The backbone of a powder doser's drive body. Datum: the hopper's axis, z = 0 at the dosing head's underside, y toward the drive.

- **Carrier plate behind:** face at y 152.5, four M4 at x ±11, z 35 and 48.
- **Head:** slides on two 5 x 30 mm pins at x ±17, z 35, tips at y 23. Its 20 mm wide steel tongue (z 28 to 32) must stop at y 28.5, which sets the gear mesh.
- **Gear motor:** upright at y 56.25, body 22, pilot 12, four M2.5 on a 17 mm circle, face at z 33.
- **Latch rods:** 4 mm, upright at x ±18.5, y 84, bearing face z 40.
- **Vibrator:** 8.7 mm, at (13, 92). **Cable bush:** 8 mm, at (-10, 92).
- **Boards:** M3 posts at (-15.5, 135.5) and (15.5, 104.5); M2 below at (7.5, 36) and (-16.5, 66).
- **Shell:** M3 at x -22, y 112 and 128, z 35.

Load: 15 N at the hopper's axis. 40 a year.

Everything that must line up meets here, so the chassis is one piece milled from aluminium bar. The motor's seat and the stop for the head are cut in the same metal. That fixes the gears' distance without any setting.

The plate is 10 mm thick, from z 30 to 40, and 44 mm wide. A nose 22 mm wide runs forward to y 28.5 and meets the steel tongue. At the rear a heel 9 mm thick rises to z 54, so that the four M4 screws stand in two rows and resist tipping.

15 N at the hopper's axis makes up to 2 N m beside the window under the board. There 28 mm of width is left, and the stress is about 4 MPa.

The motor sinks 7 mm into its seat, on a 3 mm floor. Guide pins and latch rods are pressed into reamed holes. A screw from the side clamps the vibrator, so its shaking goes straight into the metal.

The part in FreeCAD (millimetres):

```python
"""Chassis."""

import math
import FreeCAD as App
import Part
from FreeCAD import Vector

DOSER_Y = 120
DOSER_HOLES = [(-15.5, 15.5), (15.5, -15.5)]
SENSOR_HALF = 11
SENSOR_HOLES = [(-7.5, 36), (16.5, 66)]
DOWEL_PRESS = 4.97
MOUNT_Y = 364.5
NOZZLE_Y = 212
GEAR_MODULE = 1.25
CARRIER_TEETH = 60
PINION_TEETH = 30
PINION_Y = GEAR_MODULE * (CARRIER_TEETH + PINION_TEETH) / 2
CHASSIS_Z, CHASSIS_T, CHASSIS_HALF, CHASSIS_FRONT = 30, 10, 22, 44.4
CHASSIS_MID, CHASSIS_TOP = CHASSIS_Z + CHASSIS_T / 2, CHASSIS_Z + CHASSIS_T
CHASSIS_NOSE = 28.5  # the inlet plate's tongue stops on it: two milled faces set the gears' distance
HEEL_HALF, HEEL_T, HEEL_TOP = 16, 9, 54  # the chassis's upright end, which is bolted to the carriage
HEEL_Y = MOUNT_Y - NOZZLE_Y
HEEL_SCREWS = [(x, z) for x in (-11, 11) for z in (CHASSIS_MID, 48)]
GEARMOTOR_SEAT, GEARMOTOR_PILOT = 22.6, 12.1
GEARMOTOR_Z, GEARMOTOR_HOLES = CHASSIS_Z + 3, [(a, b) for a in (-6.01, 6.01) for b in (-6.01, 6.01)]  # 17 mm bolt circle
GUIDE_X = 17
GUIDE_TIP = 23
GUIDE_L = 30
VIBRATOR = (8.7, 25)
VIBRATOR_AT = (13, 92)
WIRE_HOLE_AT, WIRE_HOLE = (-10, 92), 8.1
CHASSIS_SCREWS = (112, 128)
LATCH_PIVOT = (18.5, 84)
ROD_PRESS = 3.97
X, Y, Z = Vector(1, 0, 0), Vector(0, 1, 0), Vector(0, 0, 1)
PITCH = {2: 0.4, 2.5: 0.45, 3: 0.5, 4: 0.7, 5: 0.8}  # ISO metric coarse
CLEAR = {2: 2.4, 2.5: 2.9, 3: 3.4, 4: 4.5, 5: 5.5}  # ISO 273 medium
POINT = math.tan(math.radians(31))  # height of a 118 degree drill point, for each mm of radius


def holes(points, way, d, depth):
    """A cylinder from each point along way."""
    return [Part.makeCylinder(d / 2, depth, Vector(p), way) for p in points]


def drilled(points, way, d, depth):
    """Blind holes that end in the drill's point."""
    tips = [Part.makeCone(d / 2, 0, POINT * d / 2, Vector(p) + way * depth, way) for p in points]
    return holes(points, way, d, depth) + tips


def tapped(points, way, m, depth):
    """Blind threads; the core hole goes three pitches deeper."""
    core = drilled(points, way, round(m - PITCH[m], 2), depth + 3 * PITCH[m])
    return core + holes(points, way, m, depth)


def both_sides(points):
    return [(side * x, y) for side in (1, -1) for x, y in points]


def upright_edges(shape):
    """The plate's vertical edges, whose centres lie at half its thickness."""
    return [e for e in shape.Edges if abs(e.CenterOfMass.z - CHASSIS_MID) < 0.01]


nose = SENSOR_HALF
side = [(nose, CHASSIS_NOSE), (nose, CHASSIS_FRONT), (CHASSIS_HALF, CHASSIS_FRONT), (CHASSIS_HALF, HEEL_Y - HEEL_T - 8), (HEEL_HALF, HEEL_Y - HEEL_T - 2), (HEEL_HALF, HEEL_Y)]
points = [Vector(x, y, CHASSIS_Z) for x, y in side + [(-x, y) for x, y in side[::-1]]]
outline = Part.Face(Part.makePolygon(points + points[:1]))
chassis = outline.extrude(Z * CHASSIS_T)
chassis = chassis.makeFillet(3.3, [e for e in upright_edges(chassis) if abs(abs(e.CenterOfMass.x) - nose) < 0.01])
chassis = chassis.makeFillet(4, [e for e in upright_edges(chassis) if abs(e.CenterOfMass.y - HEEL_Y + HEEL_T + 2) < 0.01])

window = Part.makeBox(16, 26, CHASSIS_T, Vector(-8, DOSER_Y - 13, CHASSIS_Z))
window = window.makeFillet(4, upright_edges(window))
chassis = chassis.cut(window)

heel = Part.makeBox(2 * HEEL_HALF, HEEL_T, HEEL_TOP - CHASSIS_TOP, Vector(-HEEL_HALF, HEEL_Y - HEEL_T, CHASSIS_TOP))
chassis = chassis.fuse(heel).removeSplitter()

cutters = holes([(0, PINION_Y, CHASSIS_TOP)], -Z, GEARMOTOR_SEAT, CHASSIS_TOP - GEARMOTOR_Z)
cutters += holes([(0, PINION_Y, CHASSIS_Z)], Z, GEARMOTOR_PILOT, CHASSIS_T)
cutters += holes([(a, PINION_Y + b, CHASSIS_Z) for a, b in GEARMOTOR_HOLES], Z, CLEAR[2.5], CHASSIS_T)
cutters += holes([(*VIBRATOR_AT, CHASSIS_Z)], Z, VIBRATOR[0] + 0.1, CHASSIS_T)
cutters += holes([(*WIRE_HOLE_AT, CHASSIS_Z)], Z, WIRE_HOLE, CHASSIS_T)
cutters += holes([(a, DOSER_Y + b, CHASSIS_Z) for a, b in DOSER_HOLES], Z, 3, CHASSIS_T)
cutters += holes([(-a, b, CHASSIS_Z) for a, b in SENSOR_HOLES], Z, 2, CHASSIS_T)
cutters += holes([(x, y, CHASSIS_Z) for x, y in both_sides([LATCH_PIVOT])], Z, ROD_PRESS, CHASSIS_T)
cutters += holes([(CHASSIS_HALF, VIBRATOR_AT[1], CHASSIS_MID)], -X, 3, CHASSIS_HALF - VIBRATOR_AT[0])
cutters += drilled([(s * GUIDE_X, CHASSIS_FRONT, CHASSIS_MID) for s in (-1, 1)], Y, DOWEL_PRESS, GUIDE_TIP + GUIDE_L - CHASSIS_FRONT + 1)
cutters += tapped([(-CHASSIS_HALF, y, CHASSIS_MID) for y in CHASSIS_SCREWS], X, 3, 6.5)
cutters += tapped([(x, HEEL_Y, z) for x, z in HEEL_SCREWS], -Y, 4, 11)
for cutter in cutters:
    chassis = chassis.cut(cutter)

result = chassis.removeSplitter()
Part.show(result)
```
